On top of each upper front motor of a drone stands a fixed post, and a satellite antenna has to sit on it under a plastic cap. This part joins the three. The post ends in a 44 mm flange with two M3 threads 34 mm apart and a 6 mm bore, through which the antenna's cable comes up. The antenna is a 25 x 25 mm patch, glued on the middle, and works best over a metal surface wider than itself. The cap is 58 mm across at its foot and has two lugs, 9 mm wide, with M3 screws 67 mm apart, at right angles to the post's screws. They must hold without loose nuts. Expect rain and motor vibration. The yearly need is 600.

The antenna wants metal under it and the cap wants threads, so an aluminium plate does both. It is flat and laser-cut, and its two small threads are added afterwards.

At 3 mm the plate gives an M3 screw six turns of thread, enough for a light cap and no loose nuts. Medium thread lock in the metal threads, kept off the plastic cap, holds all four screws against the motor's vibration. The disc is 58 mm across, the same as the cap's foot, so no ledge catches water, and it reaches 16.5 mm beyond the patch on each side. Two ears, 9 mm wide like the cap's lugs, carry the threads 67 mm apart. Fillets of 2 mm join them to the disc.

The post's screws pass through 3.4 mm holes 34 mm apart. They lie 17 mm from the middle, outside the 12.5 mm half width of the patch, so they can be reached with the antenna in place. A 6 mm hole continues the post's bore for the cable. Anodising protects the surface.

CAD program (build123d, mm):

```python
"""Antenna plate."""

from build123d import *

BOTH = (-1, 1)
CLEAR = {3: 3.4, 4: 4.5, 5: 5.5}  # clearance holes, by thread
POST_BORE = 6
POST_HOLES = 17
CAP_D = 58
CAP_EAR_R = 33.5
CAP_EAR = (9, 4)
CAP_PLATE_T = 3
POST_POINTS = [(0, side * POST_HOLES) for side in BOTH]
EAR_POINTS = [(side * CAP_EAR_R, 0) for side in BOTH]

with BuildPart() as plate:
    with BuildSketch() as outline:
        Circle(CAP_D / 2)
        SlotCenterToCenter(2 * CAP_EAR_R, CAP_EAR[0])
        fillet([v for v in outline.vertices() if abs(v.X) < CAP_D / 2 and abs(v.Y) > 1], 2)
        Circle(POST_BORE / 2, mode=Mode.SUBTRACT)
        with Locations(*POST_POINTS):
            Circle(CLEAR[3] / 2, mode=Mode.SUBTRACT)
        with Locations(*EAR_POINTS):
            Circle(3 / 2, mode=Mode.SUBTRACT)
    extrude(amount=CAP_PLATE_T)

result = plate.part
```
